Upper side wall of a warehouse robot, larger part. The full wall is 1300 × 920 mm outside and 179 high; each end is flat over 424, then swept back 18° to R90 corners. A second piece closes the right rear, where doors and switches go.

Coordinates: x from the robot's middle, front negative; heights from the lower edge. Your part must serve:
- a stop button's cup, 62 inside, welded behind the front left facet, 55 from its front crease, height 91
- a button plate, 231.6 × 45.6, let into the left side with a gap of 0.7 all round, x = −203, height 95
- an upright Wi-Fi antenna, 14 × 100, behind the left side, x = −403, height 91, not masked by metal
- corner lights at height 138, front left, front right and rear left
- a removable hatch, front left corner, in an opening 52 high from the lower edge, from 150 along the facet to x = −485; the hatch keeps a gap of 0.7 to the wall

It takes knocks from hands and carts. 150 a year.

The whole wall is 4.1 m round, longer than a common 3 m sheet, so it needs two joints. This part takes the front, the left side and the tail's left corner, about 2.6 m. Its ends lie on flat stretches, at x = −300 on the right side and 190 mm left of the middle on the tail, clear of every opening, so the butt welds can be ground flush.

It is 2 mm DC01. All openings are laser-cut in the flat, then the R90 corners and the slight creases are rolled.

The antenna gets a slot 60 × 140, longer than itself and much wider. An upright antenna's field is upright too, and an upright slot only as wide as the antenna, 14 mm or a ninth of the 125 mm wave of 2.4 GHz Wi-Fi, would let little of it through. 60 mm is about half a wave. The designer of the plastic window behind the slot is asked to make it 70 × 150: it then laps the wall by 5 all round, and stays clear of the shelf that carries the front left light. The lights get slots 12 mm high, about 190 mm long round each corner. At the front left corner 80 mm of wall remains between hatch and light slot, and 35 mm above the slot, which keeps the corner in one piece.

CAD program (CadQuery, mm):

```python
"""Front shell."""

import math
import cadquery as cq

LENGTH, WIDTH = 1300, 920
NOSE, SWEEP = 424, 18  # flat middle of each end, and the angle of the facets beside it
CORNER_R, CREASE_R = 90, 30
SKIN = 2
BUTTS = (-300, -190)  # x on the right side and y on the tail of the walls' two butt welds
CORNER_X = LENGTH / 2 - (WIDTH - NOSE) / 2 * math.tan(math.radians(SWEEP))
SHELL_LOW = 203
SHELL_TOP = 382
LIGHT_Z, LIGHT_H, LIGHT_ENDS = 341, 12, (140, -481)  # ends: along the facet, and x on the side
STOP_AT = (55, 294)
CUP_D = 62
HATCH_H, HATCH_ENDS = 52, (150, -485)
PANEL_AT = (-203, 298)
PANEL_L = 233
PANEL_H = 47
SLOT_AT = (-403, 294)
SLOT_W = 60  # about half a Wi-Fi wave, to let the upright antenna's field through
SLOT_H = 140
SIDE_FACE = cq.Plane.named("XZ", origin=(0, -WIDTH / 2, 0))
FACET = cq.Plane(
    origin=(-LENGTH / 2, -NOSE / 2, 0),
    xDir=(math.sin(math.radians(SWEEP)), -math.cos(math.radians(SWEEP)), 0),
    normal=(-math.cos(math.radians(SWEEP)), -math.sin(math.radians(SWEEP)), 0),
)


def plan():
    """The body's outline, with sharp corners."""
    x, y, crease = LENGTH / 2, WIDTH / 2, NOSE / 2
    return [(x, -crease), (x, crease), (CORNER_X, y), (-CORNER_X, y), (-x, crease), (-x, -crease), (-CORNER_X, -y), (CORNER_X, -y)]


def corner_zone(ends):
    """Covers the front left corner between two cuts square to the wall."""
    along, x = ends
    outer = FACET.toWorldCoords((along, 0, 20))
    inner = FACET.toWorldCoords((along, 0, -20))
    return [
        (outer.x, outer.y),
        (-LENGTH / 2, -WIDTH / 2 - 20),
        (x, -WIDTH / 2 - 20),
        (x, 20 - WIDTH / 2),
        (inner.x, inner.y),
    ]


ring = (
    cq.Workplane("XY")
    .polyline(plan())
    .close()
    .extrude(SHELL_TOP - SHELL_LOW)
    .edges("|Z and (>Y or <Y)")
    .fillet(CORNER_R)
    .edges("|Z and (>X or <X)")
    .fillet(CREASE_R)
    .faces("<Z or >Z")
    .shell(-SKIN)
)

light = (
    cq.Workplane("XY", origin=(0, 0, LIGHT_Z - SHELL_LOW))
    .polyline(corner_zone(LIGHT_ENDS))
    .close()
    .extrude(LIGHT_H / 2, both=True)
)
hatch = cq.Workplane("XY").polyline(corner_zone(HATCH_ENDS)).close().extrude(HATCH_H, both=True)
cup = (
    cq.Workplane(FACET)
    .center(STOP_AT[0], STOP_AT[1] - SHELL_LOW)
    .circle(CUP_D / 2)
    .extrude(2 * SKIN, both=True)
)
panel = (
    cq.Workplane(SIDE_FACE)
    .center(PANEL_AT[0], PANEL_AT[1] - SHELL_LOW)
    .rect(PANEL_L, PANEL_H)
    .extrude(2 * SKIN, both=True)
)
slot = (
    cq.Workplane(SIDE_FACE)
    .center(SLOT_AT[0], SLOT_AT[1] - SHELL_LOW)
    .rect(SLOT_W, SLOT_H)
    .extrude(2 * SKIN, both=True)
)

wall = (
    ring.cut(cq.Workplane("XY", origin=(*BUTTS, 0)).box(LENGTH, WIDTH, SHELL_TOP, centered=False))
    .cut(light)
    .cut(light.mirror("XZ"))
    .cut(light.mirror("YZ"))
    .cut(hatch)
    .cut(cup)
    .cut(panel)
    .cut(slot)
)

result = wall
```
